A robot arm's base has a connector box at the back, closed by a steel plate that carries the plugs. This part seals the plate against the box.

Sizes from the middle of the window:
- The box has a milled face with a window 190 × 92 mm, corners of 12 mm radius.
- The plate is flat, 226 × 128 mm, corners of 9 mm radius.
- Eight M5 screws clamp the plate, at x = ±35 and ±104 and y = ±56.

Requirements:
- Keep out coolant mist and splashes, to IP54.
- Resist oil and cutting fluid.
- Leave the whole window free for cables.
- Stay in place while a fitter sets the plate on.
- 300 a year.

The seal has to fill a flat joint between a milled face and a steel plate, and withstand oil. Flat NBR sheet does that, and a laser cuts it without a die, which suits 300 a year.

The sheet is 1 mm thick. The screws are meant to squeeze it to 0.8, but they can't: solid rubber 18 mm wide and 1 mm thick hardly bulges, so this would take 30 MPa or more over 11,300 mm², about 340 kN. Ten M5 screws give about 100 kN, and squeeze it by less than 0.06 mm. The plate must therefore be pressed down all the way round.

With the brief's eight screws alone, the short sides would miss that, and with it IP54: their screws stand 112 mm apart, and the plate, 4.76 mm thick, would arch between them and let coolant in. The gasket therefore has a hole for one more M5 screw in the middle of each short side, at x = ±104 and y = 0. That halves the gap there to 56 mm, less than the 70 mm on the long sides. The designers of plate and box are asked for the same two screws: 5.5 mm holes in the plate, and M5 threads 9 mm deep in the box.

The outline follows the plate and the opening follows the window, so the rubber is 18 mm wide all round and nothing reaches into the cable way. The ten holes are 5.5 mm, for M5 screws. At least 5 mm of rubber remains between each hole and the outer edge, so the band stays closed round every screw. The screws also hold the gasket in place while the plate goes on.

CAD program (CadQuery, mm):

```python
"""Connector gasket."""

import cadquery as cq

CLEAR = {3: 3.4, 4: 4.5, 5: 5.5, 6: 6.6, 8: 9, 10: 11}
GASKET = 1
WINDOW = (190, 92)
PANEL = (226, 128)
PANEL_SCREWS = [(x, y) for x in (-104, -35, 35, 104) for y in (-56, 56)] + [(-104, 0), (104, 0)]  # the last two keep the plate from arching on the short sides


def oblong(size, radius):
    return cq.Workplane("XY").rect(*size).extrude(GASKET).edges("|Z").fillet(radius)


def make_connector_gasket():
    screws = cq.Workplane("XY").pushPoints(PANEL_SCREWS).circle(CLEAR[5] / 2).extrude(GASKET)
    return oblong(PANEL, 9).cut(oblong(WINDOW, 12)).cut(screws)


result = make_connector_gasket()
```
